- The last bending link of a robot's wrist. It swings in a fork and houses the motor that turns the tool.
- Datum: wrist centre; y along the bending axis, z toward the tool.
- Fork: a slot 77 mm wide that closes 109 mm behind the axis; the body swings 120° each way.
- Driven side: reducer output at y = −34, 62 mm across, eight M4 threads on 46.
- Other side: outer ring of a 50 × 65 × 7 mm bearing, from y = 29.5 to 36.5. It turns with the body. Leads enter through its middle.
- Tool side: a plate, 85 × 72 mm, on z = 57, with M4 screws on 72 × 54 and 4 mm dowels at (37.5, 12) and (−37.5, −12).
- The motor hangs from that plate to z = −40: 40 mm square, plugs to x = 28.
- A 6 mm gauge pin, put in beside the bearing at x −56, z 0, finds the axis's zero.
- 25 N m steady, 56 N m at peak. 300 a year.

The motor crosses the bending axis, so no shaft can run through. The body is instead a hollow drum, about 110 mm across, merged with a square box along the tool's axis. A356, sand cast round one core, gives both with little mass at the end of the arm.

The drum is 73 mm wide and clears the slot by 2 mm on each side. The box is 69 mm wide, and its opening of 60 × 52 mm lets the motor in with its plugs. It reaches back to z = −60; with a 7 mm end wall, 13 mm stays free behind the motor for its leads.

A 2.5 mm deep seat centres the reducer's output. Its eight screws are put in from inside, through the opening of the bearing's seat opposite, and hold 9 mm of metal. The bearing's seat is 0.02 mm undersize, because its ring turns against the load.

A half-round notch in the drum's edge takes a 6 mm gauge pin at the axis's zero.

The model, in FreeCAD:

```python
"""Tilt body."""

import math
import FreeCAD as App
import Part
from FreeCAD import Vector

DRAFT = 1  # degrees, on all faces that leave green sand
STOCK = 3  # machining allowance of the castings
LEAD = 0.5  # lead-in chamfer of seats and spigots
TIGHT = -0.02
BORE_PRESS = 0.02
PITCH = {3: 0.5, 4: 0.7, 5: 0.8, 6: 1, 8: 1.25, 10: 1.5, 12: 1.75}
CORE_DRILL = {3: 2.5, 4: 3.3, 5: 4.2, 6: 5, 8: 6.8, 10: 8.5, 12: 10.2}
CLEARANCE = {3: 3.4, 4: 4.5, 5: 5.5, 6: 6.6, 8: 9, 10: 11}


def polar(r, angle):
    return r * math.cos(math.radians(angle)), r * math.sin(math.radians(angle))


def ring(d, count, start=0):
    return [polar(d / 2, start + 360 * k / count) for k in range(count)]


def corners(width, height, x=0, y=0):
    return [(x + i * width / 2, y + j * height / 2) for i, j in ((1, 1), (-1, 1), (-1, -1), (1, -1))]


WAVE_5 = dict(flange=8, out_z=19, out_d=62, out_pcd=46, out_count=8)
BEARING_5 = (50, 65)
BEARING_W = 7
ZERO_PIN = 6
CHEEK_R = 55
FORK_FLOOR = 45
ZERO_5 = (CHEEK_R + 1, 12)  # half-round notches under the far cheek and the drum: their radius from the axis, and the drum's depth
DRUM_HALF, TILT_L, TILT_W, TILT_BACK, TILT_FACE, TILT_ROOM = 36.5, 85, 69, -60, 57, (60, 52)
END_SCREWS = corners(72, 54)
END_PINS = [(37.5, 12), (-37.5, -12)]
OUTPUT_5_Y = -FORK_FLOOR - WAVE_5["flange"] + WAVE_5["out_z"]
TILT_GRIP = 9
TILT_PAD = OUTPUT_5_Y + TILT_GRIP


def drill(face, inward, d, depth):
    """A hole's cutter, which starts a little outside the face."""
    return Part.makeCylinder(d / 2, depth + 0.5, face - inward * 0.5, inward)


def disc(d, start, end, x=0, draft=0):
    """A round boss along Y; with draft it narrows from start to end."""
    length = abs(end - start)
    base = Vector(x, start, 0)
    way = Vector(0, 1 if end > start else -1, 0)
    if draft:
        return Part.makeCone(d / 2, d / 2 - length * math.tan(math.radians(draft)), length, base, way)
    return Part.makeCylinder(d / 2, length, base, way)


def bore(y, inward, d, depth):
    """A round recess with a lead-in, centred on the tilt axis."""
    lead = Part.makeCone(d / 2 + LEAD, d / 2, LEAD, Vector(0, y, 0), Vector(0, inward, 0))
    return [disc(d, y, y + inward * depth), lead]


def section(y):
    """The drafted outline of the body at a distance from the parting face."""
    inset = abs(y) * math.tan(math.radians(DRAFT))
    half, end = TILT_L / 2 + 0.3 - inset, TILT_FACE + STOCK - inset
    back, r = TILT_BACK + inset, 8 - inset
    k = r * (1 - math.sqrt(0.5))
    a, b = Vector(half, y, end), Vector(-half, y, end)
    c, d = Vector(-half, y, back + r), Vector(-half + r, y, back)
    e, f = Vector(half - r, y, back), Vector(half, y, back + r)
    return Part.Wire([
        Part.LineSegment(a, b).toShape(),
        Part.LineSegment(b, c).toShape(),
        Part.Arc(c, Vector(-half + k, y, back + k), d).toShape(),
        Part.LineSegment(d, e).toShape(),
        Part.Arc(e, Vector(half - k, y, back + k), f).toShape(),
        Part.LineSegment(f, a).toShape(),
    ])


def tilt_body_skin():
    # widest at the parting face, with draft to both sides
    body = Part.makeLoft([section(-TILT_W / 2), section(0), section(TILT_W / 2)], True, True)
    body = body.makeFillet(3, [e for e in body.Edges
                               if abs(e.CenterOfMass.y) > TILT_W / 2 - 0.1 and e.CenterOfMass.z < TILT_FACE])
    cheeks = [disc(2 * CHEEK_R + 0.6, 0, side * (DRUM_HALF + STOCK), draft=DRAFT) for side in (1, -1)]
    return body.fuse(cheeks).removeSplitter()


def tilt_body_room():
    width, depth = TILT_ROOM
    floor = TILT_BACK + 7
    room = Part.makeBox(width, depth, TILT_FACE + STOCK - floor, Vector(-width / 2, -depth / 2, floor))
    room = room.makeFillet(6, [e for e in room.Edges
                               if abs(e.Vertexes[0].Z - e.Vertexes[-1].Z) > 1])
    room = room.makeFillet(4, [e for e in room.Edges if e.CenterOfMass.z < floor + 0.01])
    room = room.fuse(disc(80, -depth / 2 + 1, depth / 2 - 1))
    room = room.cut(disc(57, TILT_PAD - 2, TILT_PAD + 2, draft=10))
    room = room.fuse(disc(BEARING_5[1] - 2 * STOCK, DRUM_HALF - 15, DRUM_HALF + STOCK))
    return room.removeSplitter()


# machined faces: the top and both ends of the drum
limits = Part.makeBox(140, 2 * DRUM_HALF, TILT_FACE + 80, Vector(-70, -DRUM_HALF, -80))
body = tilt_body_skin().common(limits).cut(tilt_body_room())

body = body.cut(disc(58, TILT_PAD, TILT_PAD + STOCK))
body = body.cut(bore(-DRUM_HALF, 1, WAVE_5["out_d"], DRUM_HALF + OUTPUT_5_Y))
body = body.cut(bore(DRUM_HALF, -1, BEARING_5[1] - BORE_PRESS, BEARING_W))
body = body.cut(disc(ZERO_PIN, DRUM_HALF - ZERO_5[1], DRUM_HALF, x=-ZERO_5[0]))

holes = []
for x, z in ring(WAVE_5["out_pcd"], WAVE_5["out_count"]):
    holes.append(drill(Vector(x, OUTPUT_5_Y, z), Vector(0, 1, 0), CLEARANCE[4], TILT_GRIP + 0.5))
down = Vector(0, 0, -1)
for x, y in END_SCREWS:
    holes.append(drill(Vector(x, y, TILT_FACE), down, 4, 11))
    holes.append(drill(Vector(x, y, TILT_FACE), down, CORE_DRILL[4], 11 + 3 * PITCH[4]))
for x, y in END_PINS:
    holes.append(drill(Vector(x, y, TILT_FACE), down, 4 + TIGHT, 7))
    holes.append(drill(Vector(x, y, TILT_FACE), down, 4 + TIGHT - 0.2, 7 + 1))

result = body.cut(holes).removeSplitter()
Part.show(result)
```
